- Carries the thumb's push, up to 21 N, from a button down to a plastic collar that sheds pipette tips. The stroke is 10 mm.
- Heights are from the rod's lower end, at rest.
- Collar: a blind socket from 0 to 15, 3.08 mm wide at its floor and 3.34 mm at its mouth. It is slipped on from below, unseen, whenever the pipette's head is fitted.
- Guide plate: 16.5 to 19, bore 3.2 mm. The rod must stop against this plate at both ends of its stroke.
- Upper guide: 45.5 to 61.5, bore 3.2 mm at its narrowest.
- Return spring: 61.5 to 84.5, 3.9 mm inside; it lifts the button with 1.1 to 2.1 N.
- Button: bore of 2.97 mm from 93.5 to its end at 98, which must hold the rod. The thumb may push on its front edge, 5.5 mm off the rod's axis.
- Cleaning fluid, ethanol or bleach, may creep in round the button.
- 10,000 a year.

A straight 3 mm rod, 98 mm long, passes both guides with 0.2 mm of play. Nowhere wider than 3.1 mm, it can be slid through the guides first and given its stops afterwards.

A smooth rod would press only 0.03 mm into the button. A moulded bore can come out 0.03 mm too wide, and the spring, which always pulls the button off the rod, would then free it. So the rod's top 3.5 mm has a fine straight knurl, 3.1 mm across the ridges. Even in a bore of 3 mm it bites by 0.1 mm, and it passes the guides with 0.1 mm to spare.

The stops are two clips in turned grooves, one on each side of the guide plate. Their facing sides are 12.5 mm apart: 2.5 mm of plate and 10 mm of stroke. The grooves are 0.65 mm wide for 0.6 mm clips. They leave a 2.3 mm core, where 21 N makes 21/4.15 = 5 MPa. A thumb on the button's front edge also bends the full rod above the upper guide, with 21 × 5.5/2.65 = 44 MPa, which any stainless steel bears.

So strength does not decide the steel. It has to be stainless because of the bleach, and 17-4PH is more than strong enough.

The lower end has a 0.5 mm chamfer. Its 2 mm tip finds the 3.34 mm mouth even when it is 0.6 mm off centre. On the collar's floor that tip presses with 21/3.14 = 6.7 MPa, which plastic bears. The upper end has 0.3 mm, to enter the button.

The model, in FreeCAD:

```python
"""Ejector rod. Its lower end is at z = -4.5, so the brief's heights are z + 4.5."""

import FreeCAD as App
import Part
from FreeCAD import Vector

EJECT = 10
PLATE_T = 2.5
SADDLE_Z = 12
ROD_D = 3
ROD_Z = (-4.5, 93.5)
GROOVE_D = 2.3
CLIP_T = 0.6
ROD_CHAMFERS = (0.5, 0.3)
KNURL_D, KNURL_L = 3.1, 3.5  # fine straight knurl that holds the button, drawn as a plain band as wide as its ridges
CLIP_Z = (SADDLE_Z - CLIP_T, SADDLE_Z + PLATE_T + EJECT)
GROOVE_W, GROOVE_Z = CLIP_T + 0.05, [z - 0.025 for z in CLIP_Z]


def turned(*outline):
    """A body of revolution about z, from (radius, height) points."""
    points = [Vector(radius, 0, height) for radius, height in outline]
    profile = Part.Face(Part.makePolygon(points + points[:1]))
    return profile.revolve(Vector(0, 0, 0), Vector(0, 0, 1), 360)


(low, high), (lead, edge), r, groove = ROD_Z, ROD_CHAMFERS, ROD_D / 2, GROOVE_D / 2
grooves = [point for z in GROOVE_Z for point in ((r, z), (groove, z), (groove, z + GROOVE_W), (r, z + GROOVE_W))]

ridge = KNURL_D / 2
knurl = [(r, high - KNURL_L), (ridge, high - KNURL_L), (ridge, high - edge), (ridge - edge, high)]

result = turned((0, low), (r - lead, low), (r, low + lead), *grooves, *knurl, (0, high))
Part.show(result)
```
